Splash guard for the straight sides of a scrubber's brush deck, one in front and one behind. Heights are from the foot of the deck's rim.

- Rim: flat side 357.5 mm long, four M5 threads at 20 and 156 mm either side of its middle, 9 mm up.
- A steel bar 26 mm high, from -4 to 22 mm, clamps the guard to the rim.
- Rubber bands round the deck's ends begin where the flat side stops.
- A latch stands on the rim from 25 mm up.
- At work the rim's foot runs 50 mm above the floor, and 32 mm when the brushes are worn out.
- It must hold back spray, give way to obstacles and not drag.
- Water, detergent, grit. 800 a year, and sold as a spare.

Something that has to yield to a door sill and seal against a casting is best a flat rubber strip. I cut it from 4 mm sheet on a steel-rule die, which is cheap at 800 a year and makes outline and holes in one stroke.

The strip is 50 mm high. It reaches 28 mm below the rim, so it hangs 22 mm off the floor with new brushes and still 4 mm with worn ones. Its top edge is level with the clamping bar at 22 mm and stays 3 mm under the latch.

Its length is 355.5 mm, which leaves 1 mm at each end before the neighbouring bands, so the edges do not buckle against each other. Four 5.5 mm holes let the M5 screws pass; the bar spreads their force. The corners have 2 mm radii. The outline is the same left and right, so one piece fits both sides of the deck and either face may lie outward.

The part in build123d (millimetres):

```python
"""Apron."""

import math
from build123d import *

CUT = Mode.SUBTRACT
CLEARANCE = {3: 3.4, 4: 4.5, 5: 5.5, 6: 6.6, 8: 9, 10: 11, 12: 13.5}  # ISO 273 holes
BRUSH_X = 177
STAGGER = 25
BRUSH_OFFSET = math.hypot(STAGGER, BRUSH_X)
DECK_FOOT = 90
RUBBER = 4
APRON_Z, BAR_Z, APRON_SCREWS = (62, 112), (86, 112), (-156, -20, 20, 156)


def outline(corners, inset=0):
    """A face through corners (u, v) or (u, v, radius), with all its edges moved inward by inset."""
    points = [Vector(c[0], c[1]) for c in corners]
    turn = math.copysign(1, sum(a.cross(b).Z for a, b in zip(points, points[1:] + points[:1])))
    runs = []
    for i, corner in enumerate(corners):
        into, onward = (points[i] - points[i - 1]).normalized(), (points[(i + 1) % len(points)] - points[i]).normalized()
        bend = math.atan2(into.cross(onward).Z, into.dot(onward))
        inward = Vector(-into.Y - onward.Y, into.X + onward.X).normalized()
        tip = points[i] + inward * (turn * inset / math.cos(bend / 2))
        radius = (corner[2] if len(corner) > 2 else 0) and max(corner[2] - inset * math.copysign(1, bend * turn), 0)
        leg = radius * math.tan(abs(bend) / 2)
        crown = tip + inward * math.copysign(radius / math.cos(bend / 2) - radius, bend)
        runs.append((tip - into * leg, crown, tip + onward * leg) if radius else (tip,))
    edges = []
    for run, following in zip(runs, runs[1:] + runs[:1]):
        if len(run) == 3:
            edges.append(Edge.make_three_point_arc(*run))
        if (run[-1] - following[0]).length > 1e-6:
            edges.append(Edge.make_line(run[-1], following[0]))
    face = Face(Wire(edges))
    return face if face.normal_at().Z > 0 else -face


def pierce(d, points):
    """Cuts round holes into the sketch that is being built."""
    with Locations(*points):
        Circle(d / 2, mode=CUT)


def rectangle(u0, v0, u1, v1, radius=0):
    return [(u0, v0, radius), (u1, v0, radius), (u1, v1, radius), (u0, v1, radius)]


def middle(pair):
    return sum(pair) / 2


APRON_SCREW_Z = middle(BAR_Z) - DECK_FOOT
heights = APRON_Z
thickness = RUBBER

with BuildPart() as strip:
    with BuildSketch():
        add(outline(rectangle(1 - BRUSH_OFFSET, heights[0] - DECK_FOOT, BRUSH_OFFSET - 1, heights[1] - DECK_FOOT, 2)))
        pierce(CLEARANCE[5], [(x, APRON_SCREW_Z) for x in APRON_SCREWS])
    extrude(amount=thickness)

result = strip.part
```
